The wrist cables of a robot arm pass through a turning steel spindle, and its edges would cut them. Design a lining for that passage.

Measure from the spindle's front face along its axis. The spindle's 52 mm bore runs 70 mm back. A ring gear behind it continues the same bore to 78 mm back, where the bore ends in an edge and widens to 72 mm; the gear itself runs on to 95 mm back. In front, the forearm continues the bore for 16 mm and also ends in an edge. All three turn together by ±155°, at up to 384°/s.

A fixed tube, 29 mm across with its sleeve, stands in the centre. The cables lie loose and greased round it and twist with the motion. Two layers of 4 mm cable must fit. The lining goes in from the front, before the gear and the forearm are fitted, and must not creep. 400 a year.

Cables that rub on every move want a smooth, slippery wall without joints, so one sleeve lines the whole passage. Acetal slides well against greased cable jackets and turns cleanly from tube.

The sleeve is 107 mm long. It stands 9 mm out past the gear's edge and 4 mm past the forearm's, so no cable can bend over metal. The gear's rear end, 8 mm further back, lies 12 mm outside the sleeve's bore. The bore is 47.5 mm, which leaves 9.25 mm round the fixed tube for two layers of 4 mm cable. The ends are chamfered by 0.5 mm.

Only the spindle grips it. Over 23 mm the outside is 52.2 mm, a press of 0.2 mm in the 52 mm bore. Everywhere else it is 51.7 mm, so it slips through most of the spindle by hand, and gear and forearm slide over it afterwards. Cones 2 mm long lead into the press land from both sides. The wall is 2.1 mm at its thinnest.

CAD program (build123d, mm):

```python
"""Spindle lining. z runs forward along the axis; the spindle's front face lies at z = 171."""

import math
from collections import namedtuple
from build123d import *

X = Vector(1, 0, 0)
Y = Vector(0, 1, 0)
LEAD_IN = 0.5
LINING_BORE, LINING_TIGHT, LINING_PLAY = 47.5, 0.2, 0.3  # the lining's bore; how far its outside is over and under the spindle's bore, on the diameter
LINING_LEAD = ((LINING_TIGHT + LINING_PLAY) / 2, 2)
J4_BEARING_X = 143
J4_RING_X = 105
J4_RING_WEB = 12
SPINDLE_END, SPINDLE_BORE = 171, 52
TUBE_REAR_WALL = 16
Turned = namedtuple("Turned", "start outside inside cones edge", defaults=((), LEAD_IN))  # outside, inside: (diameter, z at which it ends); cones: (z, deep, long); edge: the chamfers


def on(at, out):
    """The plane through a point whose normal is out."""
    across = Y if abs(out.X) > 0.8 else X
    return Plane(origin=at, x_dir=across - out * across.dot(out), z_dir=out)


def place(at, out, turn=0):
    return on(at, out).location * Rot(0, 0, turn)


def revolved(points):
    """A solid of revolution about z through (radius, z)."""
    with BuildPart() as part:
        with BuildSketch(Plane.XZ):
            with BuildLine():
                Polyline(*points, close=True)
            make_face()
        revolve(axis=Axis.Z)
    return part.part


def hole_shape(h):
    r = h.d / 2
    if h.thread and h.through:
        return revolved([(0, 1), (h.thread / 2, 1), (h.thread / 2, -h.depth), (0, -h.depth)])
    mouth = (h.thread, h.thread_depth) if h.thread else h.sunk
    top = [(mouth[0] / 2, 1), (mouth[0] / 2, -mouth[1]), (r, -mouth[1])] if mouth else [(r, 1)]
    point = 0 if h.through else r / math.tan(math.radians(h.tip / 2))
    return revolved([(0, 1), *top, (r, -h.depth), (0, -h.depth - point)])


def drill(groups):
    tools = [place(spot, holes.out) * shape for holes, shape in zip(groups, map(hole_shape, groups)) for spot in holes.spots]
    if tools:
        add(tools, mode=Mode.SUBTRACT)


def outline_of(turned):
    """Half the section of a turned piece, (radius, z), with a chamfer on each outside corner."""
    def run(steps):
        starts = [turned.start, *(z for _, z in steps)]
        return [p for (d, z), z0 in zip(steps, starts) for p in (Vector(d / 2, z0), Vector(d / 2, z))]
    sharp = run(turned.outside) + run(turned.inside or [(0, turned.outside[-1][1])])[::-1]
    points, edge = [], turned.edge
    for a, b, c in zip(sharp[-1:] + sharp, sharp, sharp[1:] + sharp[:1]):
        convex, cone = b.X > 0 and (b - a).cross(c - b).Z > 0, next((cone for cone in turned.cones if cone[0] == b.Y), None)
        if convex and cone and b in run(turned.outside):
            points += [b + (p - b).normalized() * cone[1 if p.Y == b.Y else 2] for p in (a, c)]
        elif convex and min((b - a).length, (c - b).length) > 2 * edge:
            points += [b + (a - b).normalized() * edge, b + (c - b).normalized() * edge]
        else:
            points.append(b)
    return [(p.X, p.Y) for p, after in zip(points, points[1:] + points) if (after - p).length > 0.001]


def cut_marks(*marks):
    with BuildPart() as slots:
        for mark in marks:
            with BuildSketch(Plane(origin=mark.at, x_dir=mark.way, z_dir=mark.out)):
                SlotCenterPoint((mark.wide / 2, 0), (0, 0), mark.wide)
            extrude(amount=-mark.deep)
    add(slots.part, mode=Mode.SUBTRACT)


LINING_END = SPINDLE_END + TUBE_REAR_WALL + 4
SPINDLE_LINING = Turned(J4_RING_X - J4_RING_WEB - 9, [(SPINDLE_BORE - LINING_PLAY, J4_BEARING_X), (SPINDLE_BORE + LINING_TIGHT, SPINDLE_END - 1), (SPINDLE_BORE - LINING_PLAY, LINING_END)],
                        [(LINING_BORE, LINING_END)], [(z, *LINING_LEAD) for z in (J4_BEARING_X, SPINDLE_END - 1)])  # keeps the wrist's cables off the ring gear, the spindle and the forearm's bore
turned = SPINDLE_LINING
holes = ()
mark = None

with BuildPart() as piece:
    add(revolved(outline_of(turned)))
    drill(holes)
    if mark:
        cut_marks(mark)

result = piece.part
```
